- Holds a GPS mast upright on a quadcopter's deck.
- Mast: carbon rod, 3.96 mm diameter, 156 mm long, standing on the deck. It must come out for repair.
- Datum: rod axis at the foot's underside, x across, y forward.
- Two M3 bolts come up through the deck at x ±12.5 mm and stand 5 mm above the datum plane.
- The deck has a recess 1 mm deep and 10.4 mm wide, with round ends on those bolt centres.
- Behind, a cover's front wall stands at y -11 mm, with a grommet lip 1.5 mm proud of it. In front the space is free.
- Load: 1 N sideways, 160 mm up.
- A compass rides on top, so the foot must not be magnetic.
- 10 a year.

The load is small, 1 N x 160 mm = 160 N mm, but any play at the foot is magnified at the top. So the rod gets a reamed 4 H7 bore, 15 mm long. Printed plastic wouldn't hold that bore or the threads as well; 6061-T6 does, and isn't magnetic.

The base is a slot-shaped plate, 35 x 10 mm, that drops into the deck's recess with 0.2 mm play a side. It is 7 mm thick, tapped M3 right through, so the bolts engage 5 mm and don't bottom. Only the middle rises to 15 mm, as a boss 12 x 10 mm.

An M3 set screw enters from the front at 11 mm height, where a key has free access, and clamps the rod. A 0.4 mm chamfer leads the rod in.

Outline, boss, bore and bolt threads are machined from the top in one set-up; the sole is faced in a second, and the set screw's hole is drilled and tapped from the front in a third.

The part in build123d (millimetres):

```python
"""Mast foot."""

from build123d import *

UP, DOWN = (Align.CENTER, Align.CENTER, Align.MIN), (Align.CENTER, Align.CENTER, Align.MAX)
SIDES = (1, -1)
M3 = 3
NOSE_BOLT = (12.5, 70)
MAST_D = 4
MAST_EDGE = 0.4
MAST_FOOT_W, MAST_FOOT_T, MAST_BOSS_W, MAST_BOSS_R, MAST_FOOT_H, MAST_FOOT_SCREW_Z = 10, 7, 12, 3, 15, 11

with BuildPart() as foot:
    with BuildSketch():
        SlotCenterToCenter(2 * NOSE_BOLT[0], MAST_FOOT_W)
    extrude(amount=MAST_FOOT_T)
    with BuildSketch():
        RectangleRounded(MAST_BOSS_W, MAST_FOOT_W, MAST_BOSS_R)
    extrude(amount=MAST_FOOT_H)
    Cylinder(MAST_D / 2, MAST_FOOT_H, align=UP, mode=Mode.SUBTRACT)  # 4 H7
    with Locations((0, 0, MAST_FOOT_H)):
        Cone(MAST_D / 2, MAST_D / 2 + MAST_EDGE, MAST_EDGE, align=DOWN, mode=Mode.SUBTRACT)
    with Locations(*[(s * NOSE_BOLT[0], 0) for s in SIDES]):
        Cylinder(M3 / 2, MAST_FOOT_T, align=UP, mode=Mode.SUBTRACT)
    with Locations((0, 0, MAST_FOOT_SCREW_Z)):
        Cylinder(M3 / 2, MAST_FOOT_W, rotation=(-90, 0, 0), align=UP, mode=Mode.SUBTRACT)

result = foot.part
```
